- Main arm of a window stay: it swings out about a foot on the frame and carries the sash.
- Datum: the foot's pivot, distances along the arm; heights from the jamb's face.
- Pivots: foot at 0, brace at 145, sash bar at 215.
- Rivets at 0 and 215: the arm turns on a 4.85 mm shoulder under a 90° head that needs a 7 mm countersink. The head is on the sash side at 0 and on the jamb side at 215.
- Rivet at 145: a 3.4 mm tail, set fast in this arm from the sash side.
- Washers bear at height 8 below and, at 215, at height 10 above.
- Room when shut: 11 mm to each side of the pivots.
- Worst load, sash shoved fully open: 120 N across the arm at 215, 420 N along it.
- Outdoor air and rain; 60,000 a year.

The washers leave exactly 2 mm of height, so the arm is a flat strip on edge to its load. It is stamped from stainless 304 and tumbled to take off the burrs.

Bending peaks at the brace's pivot: 120 N × 70 mm = 8.4 N·m. With a 16 mm width and the small rivet hole, about 83 mm³ resists it, which gives 101 MPa. The pull along the arm adds under 20. The steel yields at about 230. A width of 16 mm also leaves 3 mm free on each side when shut.

The ends are round about their pivots, so they sweep no more room as they turn. The two turning holes are 5 mm, countersunk to 7 on the faces where the heads lie. The hole at 145 is 3.5 mm with a 4.6 mm countersink, into which the rivet's tail flares flush.

The model, in CadQuery:

```python
"""Strut. x runs from the foot's pivot; z runs toward the sash from the arm's jamb side, which lies at height 8."""

import cadquery as cq

STRUT_L = 215
STRUT_KNEE = 145
LINK_W, LINK_T = 16, 2
RIVET_HOLE = 5
RIVET_SINK = 7
TENON_HOLE = 3.5
TENON_SINK = 4.6
PIVOT = (RIVET_HOLE, RIVET_SINK)
TENON = (TENON_HOLE, TENON_SINK)


def sink(link, x, hole, mouth, way=1):
    """90 degree countersunk hole in the face that looks along way."""
    face = link.faces(">Z" if way > 0 else "<Z")
    return face.workplane(origin=(x, 0, 0)).cskHole(hole, mouth, 90)


def flat_link(length, *holes):
    link = (
        cq.Workplane("XY")
        .center(length / 2, 0)
        .slot2D(length + LINK_W, LINK_W)
        .extrude(LINK_T)
    )
    for x, size, way in holes:
        link = sink(link, x, *size, way)
    return link


STRUT = STRUT_L, (0, PIVOT, 1), (STRUT_KNEE, TENON, 1), (STRUT_L, PIVOT, -1)

result = flat_link(*STRUT)
```
